Design the outer cover for the rear end of a warehouse robot. X points the way the cover faces, from the drive axle; Y to the left, looking that way; Z up from the floor.

- Outer faces X 375 and Y ±290, corner radius 95. It meets the next cover at X 152.
- Bumper below, top at Z 69. Deck above, underside at Z 292; it sags up to 0.65 mm and must not touch.
- Corner lenses, 14.4 mm high, fill both quarter rounds, centred at Z 120.5.
- At Z 226: 22 mm panel devices at Y −160, −80 and 80; an isolator sunk behind Y 160, turned by hand; a stop button in a well 84 × 62 mm behind Y 0.
- Scanner, 56 × 70 mm, at Z 150; its beam at Z 171.5 starts at X 357 and sweeps 83° to each side.
- Charging block, 126 × 26 mm, at Z 86.
- The cover slides on horizontally over scanner and block.
- 400 a year.

The shape curves in one direction only, so sheet can follow it. At 400 a year I laser cut 1.2 mm DC01 with all its openings and roll the two corners; a mould or press tool of this size would cost more than it saves.

The cover runs from Z 70 to 290.5, which leaves 1.5 mm under the deck. The lens slots are 15 mm high and open the whole quarter round.

The isolator gets a 40 mm hole for fingers, and the stop button's opening is 80 × 58 mm, so its edge hides the rim of the well. A 320 × 16 mm slot lets the beam out and joins the scanner's 60 × 74 mm opening. The charging block's opening, 132 mm wide, would end exactly at the lower edge, so it is left open there.

The thinnest bridge of sheet, between scanner and stop button, is 10 mm.

CAD program (CadQuery, mm):

```python
"""Rear cover. Built facing forward, and turned round in the robot.

SEAM_X, PANEL_YS and ISOLATOR_Y are the robot's X and Y, so they change sign here.
"""

import cadquery as cq

BOTH = (-1, 1)
BUTTON_HOLE = 22.3  # IEC 60947-5-1 panel hole
BODY_L, BODY_W, BODY_R = 750, 580, 95
END_X, SIDE_Y = BODY_L / 2, BODY_W / 2
CORNER_X, CORNER_Y = END_X - BODY_R, SIDE_Y - BODY_R
COVER_T = 1.2
COVER_Z = 70
BAND_Z = 128
DECK_Z = 292
SEAM_X, SEAM, DECK_GAP = -152, 0.5, 1.5  # the gap under the deck keeps its load off the covers
LENS_H = 15
PANEL_Z, PANEL_YS = 226, (0, -80, -160, 80, 160)  # rear stop, reset, power switch, brake release and charge socket
WELL_W = 84
WELL_H = 62
ISOLATOR_Y, ISOLATOR_WELL = PANEL_YS[2], 40
FLUSH_YS = [y for y in PANEL_YS if y not in (PANEL_YS[0], ISOLATOR_Y)]
LIGHT_Z = BAND_Z - LENS_H / 2
SCANNER = (26, 38, 70)
REAR_EYE_Z = 150
REAR_SCANNER = (56, 56, SCANNER[2])
REAR_HEAD_H = 27
REAR_SCAN_Z = REAR_EYE_Z + (REAR_SCANNER[2] - REAR_HEAD_H) / 2
REAR_SLOT = (320, 16)  # the fan leaves by it at 84 degrees to each side, and so sweeps all that lies behind the rear contact edge
CHARGE_BLOCK = (29, 126, 26)


def drill(points, d):
    """Tool for holes through the end panel."""
    return cq.Workplane("YZ", origin=(END_X, 0, 0)).pushPoints(points).circle(d / 2).extrude(-COVER_T)


def opening(width, height, r, z):
    """Tool for a rounded opening through the end panel, centred at a height."""
    return (
        cq.Workplane("YZ", origin=(END_X, 0, z))
        .rect(width, height)
        .extrude(-COVER_T)
        .edges("|X")
        .fillet(r)
    )


start_x = -SEAM_X + SEAM / 2
inner_x, inner_y = END_X - COVER_T, SIDE_Y - COVER_T

cover = (
    cq.Workplane("XY", origin=(0, 0, COVER_Z))
    .moveTo(start_x, -SIDE_Y)
    .lineTo(CORNER_X, -SIDE_Y)
    .tangentArcPoint((END_X, -CORNER_Y), relative=False)
    .lineTo(END_X, CORNER_Y)
    .tangentArcPoint((CORNER_X, SIDE_Y), relative=False)
    .lineTo(start_x, SIDE_Y)
    .lineTo(start_x, inner_y)
    .lineTo(CORNER_X, inner_y)
    .tangentArcPoint((inner_x, CORNER_Y), relative=False)
    .lineTo(inner_x, -CORNER_Y)
    .tangentArcPoint((CORNER_X, -inner_y), relative=False)
    .lineTo(start_x, -inner_y)
    .close()
    .extrude(DECK_Z - DECK_GAP - COVER_Z)
)

# both corners are open for their lenses
lens_slots = (
    cq.Workplane("XY", origin=(0, 0, LIGHT_Z))
    .pushPoints([((CORNER_X + END_X + 2) / 2, side * (CORNER_Y + SIDE_Y + 2) / 2) for side in BOTH])
    .box(BODY_R + 2, BODY_R + 2, LENS_H)
)
cover = cover.cut(lens_slots)

cover = cover.cut(drill([(-y, PANEL_Z) for y in FLUSH_YS], BUTTON_HOLE))
cover = cover.cut(drill([(-ISOLATOR_Y, PANEL_Z)], ISOLATOR_WELL))

# openings for the stop button, the scanner and the charge contacts
cover = (
    cover.cut(opening(REAR_SCANNER[1] + 4, REAR_SCANNER[2] + 4, 3, REAR_EYE_Z))
    .cut(opening(*REAR_SLOT, 3, REAR_SCAN_Z))
    .cut(opening(WELL_W - 4, WELL_H - 4, 8, PANEL_Z))
    .cut(opening(CHARGE_BLOCK[1] + 6, 2 * (CHARGE_BLOCK[2] + 6), 3, COVER_Z))  # open at the lower edge
)

result = cover
```
